- Clamps a robot's hand to its wire arm from behind, and offers fingers a hold while the hand's clip is opened.
- Datum: the axis of the M4 clamp bolt where it crosses the rear of the wires; x forward, z up.
- Wires: two, nearly upright, 2.5 mm thick, centred 4.5 mm either side of the bolt. From 3.4 mm below the bolt the left one (y positive) bends back toward the shoulder, at a radius of 22 mm.
- In front of them stands the hand's own clamping flange, 21 mm wide, reaching 8 mm below the bolt.
- Space behind: inside the arm's loop, free for at least 25 mm back at the height of the hold.
- Load: 10 N sideways on the hand, 38.5 mm in front of the datum; finger forces of a few newtons.
- Touched by children, so no sharp outer corners.
- Quantity: two a year.

A flat face has to press on both wires at once, and fingers need something behind it. One bent sheet does both. It is 1.2 mm stainless steel 420, laser cut, bent soft and hardened.

The upright part is 21 mm wide and ends 8 mm below the bolt, matching the flange opposite, so that the right wire is gripped between equal faces. Its 4.5 mm hole lets the M4 bolt pass between the wires.

On the left the foot is cut away, from 3 mm below the bolt's axis downward and from 3 mm beside it outward. The left wire bends back from 3.4 mm below the bolt and would run about 0.5 mm into a full foot, which would keep the plate from lying flat on both wires. The cut takes only 0.4 mm of that wire's straight length from the grip, and the bolt's head, 4 mm from its axis to its corners, stays clear of it. The cut's inner corner has a radius of 1 mm, because a sharp one could start a crack in hardened steel.

Above the bolt the sheet bends back into a level tab. The tab ends 20 mm behind the wires and widens to about 31 mm, which gives a finger more room than the 21 mm clamp would. The tab's outer corners and the lower corners of the clamp face are rounded to 3 mm for small hands. A slot of 14 x 6 mm runs across the tab.

The model, in FreeCAD:

```python
"""Wrist plate. X forward, Z up; the brief's datum lies at x = -13, y = 0, z = -17."""

import math
import FreeCAD as App
import Part
from FreeCAD import Vector

M4_HOLE = 4.5
ARM_WIRE = 2.5
HAND_T, HAND_BEND, PAD_T = 1.2, 1.8, 7
FLANGE_X, CLAMP_Z, FLANGE_FOOT = -10.5, -17, -25
PALM_W = 21
JAW_CORNER = 3
FOOT_CUT, CUT_R = 3, 1  # how far beside and below the bolt's axis the cut starts, and the radius in its corner
TAB_L, TAB_W, TAB_WINDOW = 20, 32, (14, 6)

WRIST_FACE = FLANGE_X - ARM_WIRE
TAB_END = WRIST_FACE - TAB_L
TAB_START = WRIST_FACE - HAND_T - HAND_BEND - 2


def folded():
    """The section of the folded sheet, on the palm's -y side."""
    y = -PALM_W / 2
    inner, outer = HAND_BEND, HAND_BEND + HAND_T
    cx, cz = WRIST_FACE - outer, -PAD_T - outer

    def on_bend(r, angle):
        a = math.radians(angle)
        return Vector(cx + r * math.cos(a), y, cz + r * math.sin(a))

    foot_front = Vector(WRIST_FACE, y, FLANGE_FOOT)
    foot_back = Vector(WRIST_FACE - HAND_T, y, FLANGE_FOOT)
    end_top = Vector(TAB_START, y, -PAD_T)
    end_under = Vector(TAB_START, y, -PAD_T - HAND_T)
    edges = [
        Part.LineSegment(foot_front, on_bend(outer, 0)).toShape(),
        Part.Arc(on_bend(outer, 0), on_bend(outer, 45), on_bend(outer, 90)).toShape(),
        Part.LineSegment(on_bend(outer, 90), end_top).toShape(),
        Part.LineSegment(end_top, end_under).toShape(),
        Part.LineSegment(end_under, on_bend(inner, 90)).toShape(),
        Part.Arc(on_bend(inner, 90), on_bend(inner, 45), on_bend(inner, 0)).toShape(),
        Part.LineSegment(on_bend(inner, 0), foot_back).toShape(),
        Part.LineSegment(foot_back, foot_front).toShape(),
    ]
    return Part.Face(Part.Wire(edges))


def edges_at(shape, places):
    """The edges whose centres lie at one of the (y, z) places."""
    return [e for e in shape.Edges
            if any(math.hypot(e.CenterOfMass.y - y, e.CenterOfMass.z - z) < 1e-3 for y, z in places)]


def finger_tab():
    """The finger tab behind the wrist."""
    z = -PAD_T - HAND_T
    outline = [(TAB_START, PALM_W / 2), (TAB_START - 5, TAB_W / 2), (TAB_END, TAB_W / 2 - 4),
               (TAB_END, 4 - TAB_W / 2), (TAB_START - 5, -TAB_W / 2), (TAB_START, -PALM_W / 2)]
    points = [Vector(px, py, z) for px, py in outline]
    tab = Part.Face(Part.makePolygon(points + points[:1])).extrude(Vector(0, 0, HAND_T))
    corners = [e for e in tab.Edges
               if e.BoundBox.ZLength > HAND_T / 2 and e.CenterOfMass.x < TAB_START - 1]
    tab = tab.makeFillet(3, corners)

    mid = (TAB_START + TAB_END) / 2
    r = TAB_WINDOW[1] / 2
    end = TAB_WINDOW[0] / 2
    a, b = Vector(mid + r, r - end, z), Vector(mid + r, end - r, z)
    c, d = Vector(mid - r, end - r, z), Vector(mid - r, r - end, z)
    window = Part.Wire([
        Part.LineSegment(a, b).toShape(),
        Part.Arc(b, Vector(mid, end, z), c).toShape(),
        Part.LineSegment(c, d).toShape(),
        Part.Arc(d, Vector(mid, -end, z), a).toShape(),
    ])
    return tab.cut(Part.Face(window).extrude(Vector(0, 0, HAND_T)))


x = WRIST_FACE - HAND_T / 2
part = folded().extrude(Vector(0, PALM_W, 0))

# the left wire bends back through here
cut_top = CLAMP_Z - FOOT_CUT
foot_cut = Part.makeBox(2 * HAND_T, PALM_W, PALM_W, Vector(x - HAND_T, FOOT_CUT, cut_top - PALM_W))
foot_cut = foot_cut.makeFillet(CUT_R, edges_at(foot_cut, [(FOOT_CUT, cut_top)]))
part = part.cut(foot_cut)

corners = [(-PALM_W / 2, FLANGE_FOOT), (FOOT_CUT, FLANGE_FOOT), (PALM_W / 2, cut_top)]
part = part.makeFillet(JAW_CORNER, edges_at(part, corners))

part = part.fuse(finger_tab()).removeSplitter()
part = part.cut(Part.makeCylinder(M4_HOLE / 2, 2 * HAND_T, Vector(x - HAND_T, 0, CLAMP_Z), Vector(1, 0, 0)))

result = part
Part.show(result)
```
